An underwater work vehicle of about 1 t noses up to wreckage and the ship's side. This part takes the knocks on the port half of its bow.

- It sits on the flat front face of a plastic beam 30 mm thick. Datum: midway between two M12 threads in that face, 148 mm apart on a level line.
- From the datum, the beam's face runs 53 mm down, 112 mm up and 158 mm outboard.
- It must hold obstacles at least 100 mm ahead of the beam.
- The thrusters can lean the vehicle on it with 1.5 kN, perhaps on one corner.
- Nothing hard may stand proud of the front, and lines must not catch on its edges.
- Sea water, sun and 4 to 45 °C. Four a year.

A solid block of HDPE suits this: it dents without splintering, doesn't corrode and, in a UV-stabilised grade, needs no paint against the sun. Even if the 1.5 kN lands on 100 mm² of a corner, that is 15 MPa, below the material's yield of about 25. For four a year I mill it from a sawn block, the outline from above and below and the holes from the front.

It is 298 mm wide, 144 mm high and 115 mm deep, which clears the 100 mm stand-off. Its middle lies 16 mm above the bolts, so it hangs 3 mm below the beam's face. The front corners are rounded to 10 mm and the upper and lower rims to 8 mm, so a line slides off. The inboard flank is bevelled by 25 mm over the front half of the depth.

Two 13.5 mm holes take the M12 screws. Their 25 mm counterbores are 15.5 mm deep, so a 12 mm head on a 2.5 mm washer ends 1 mm below the face.

CAD program (OpenSCAD, mm):

```openscad
// Port bumper. x runs outboard, y aft from the beam's face, z up; the origin lies 16 mm above the datum between the threads.

$fn = 96;
eps = 0.01;

clear = 13.5;  // M12
sink_d = 25;   // from M10 up they take a washer
sink = 13;
washer = 2.5;  // ISO 7089: thickness

bumper_h = 144;
width = 298;
depth = 115;
bolts = [-74, 74];
bolt_z = -16;
bevel = 25;
corner_r = 10;
rim_r = 8;

// The fore corners are rounded, those at the beam's face stay sharp.
module outline() {
    intersection() {
        offset(r = corner_r) offset(delta = -corner_r)
            polygon([
                [-width / 2, 2 * corner_r],
                [-width / 2, -depth / 2],
                [bevel - width / 2, -depth],
                [width / 2, -depth],
                [width / 2, 2 * corner_r]
            ]);
        translate([-width, -2 * depth])
            square([2 * width, 2 * depth]);
    }
}

// The outline at full height, with its upper and lower rims rounded.
module block() {
    step = 360 / $fn;
    hull()
        for (a = [0 : step : 90])
            linear_extrude(height = bumper_h - 2 * rim_r * (1 - sin(a)), center = true)
                offset(delta = -rim_r * (1 - cos(a)))
                    outline();
}

// A hole aft from the fore face, with a sink for the screw's head and washer.
module counterbore() {
    rotate([-90, 0, 0]) {
        translate([0, 0, -eps])
            cylinder(d = clear, h = depth + 2 * eps);
        translate([0, 0, -eps])
            cylinder(d = sink_d, h = sink + washer + eps);
    }
}

module bumper() {
    difference() {
        block();
        for (x = bolts)
            translate([x, -depth, bolt_z])
                counterbore();
    }
}

bumper();
```
